- Purpose: a fixed book shelf between two uprights of a cabinet, which also keeps those uprights parallel.
- Quantity: 1,200 a year.
- Datum: middle of the length, front edge, mid-thickness; y runs back.
- Uprights: faces 426 apart. Pins of 8 mm stand 20 out of them, at y = 32, 192, 352 on the left and y = 48, 208, 368 on the right.
- Back sheet: front face at y = 394, with 3 mm screws at x = ±100, z = 0.
- Load: 20 kg of books, spread evenly, for years. Lasting sag 1 mm at most.
- Room: shelves repeat every 413 in height, and books need 350 clear, so up to 63 is free for the thickness.
- Rooms at 40 to 65 % humidity; the uprights swell in depth with the seasons, and the shelf should follow them.

Sag and the pin holes decide the thickness. At 16 mm, an acacia shelf sags 5 × 200 × 426³ / (384 × 10,000 × 134,500) = 0.15 mm, taking it as simply supported. Creep may double that, still well inside 1 mm. The same 16 mm leaves 4 mm of wood above and below each 8 mm hole.

The grain runs along the length. That is the stiff direction, and it makes the shelf swell in depth along with the uprights.

The shape is a plain board, 426 × 394, sawn from glued-up stock. A jig bores three holes in each end, 22 deep, so that glue has room beyond the pins. The holes sit 16 further back on the right than on the left, so the shelf isn't reversible and the jig must mark the front of its left end. With only its front marked, it could still be turned upside down, and its holes would miss the pins by 16. Two pilots in the rear edge take the back's screws.

The model, in CadQuery:

```python
"""Shelf."""

import cadquery as cq

WIDTH = 900
DEPTH = 400
PANEL = 16
LEFT, RIGHT = -1, 1
INNER_X = WIDTH / 2 - PANEL
CUBBY_W = INNER_X - PANEL / 2
DOWEL_D = 8
DOWEL_Y = [40, 200, 360]
END_BORE = 22
STAGGER = 8  # the holes sit this far forward at the left end and back at the right, to meet the pins
PLY = 6
INNER_D = DEPTH - PLY
GRID_SCREWS = [-100, 100]
BACK_PILOT = (2.1, 15)

length = CUBBY_W
screws_x = GRID_SCREWS

panel = cq.Workplane("XY").box(length, INNER_D, PANEL, centered=(True, False, True))

for end in (LEFT, RIGHT):
    end_face = cq.Plane(origin=(end * length / 2, 0, 0), xDir=(0, 1, 0), normal=(end, 0, 0))
    dowel_holes = (
        cq.Workplane(end_face)
        .pushPoints([(y + end * STAGGER, 0) for y in DOWEL_Y])
        .circle(DOWEL_D / 2)
        .extrude(-END_BORE)
    )
    panel = panel.cut(dowel_holes)

pilot_d, pilot_depth = BACK_PILOT
pilot_holes = (
    cq.Workplane("XZ", origin=(0, INNER_D, 0))
    .pushPoints([(x, 0) for x in screws_x])
    .circle(pilot_d / 2)
    .extrude(pilot_depth)
)

result = panel.cut(pilot_holes)
```
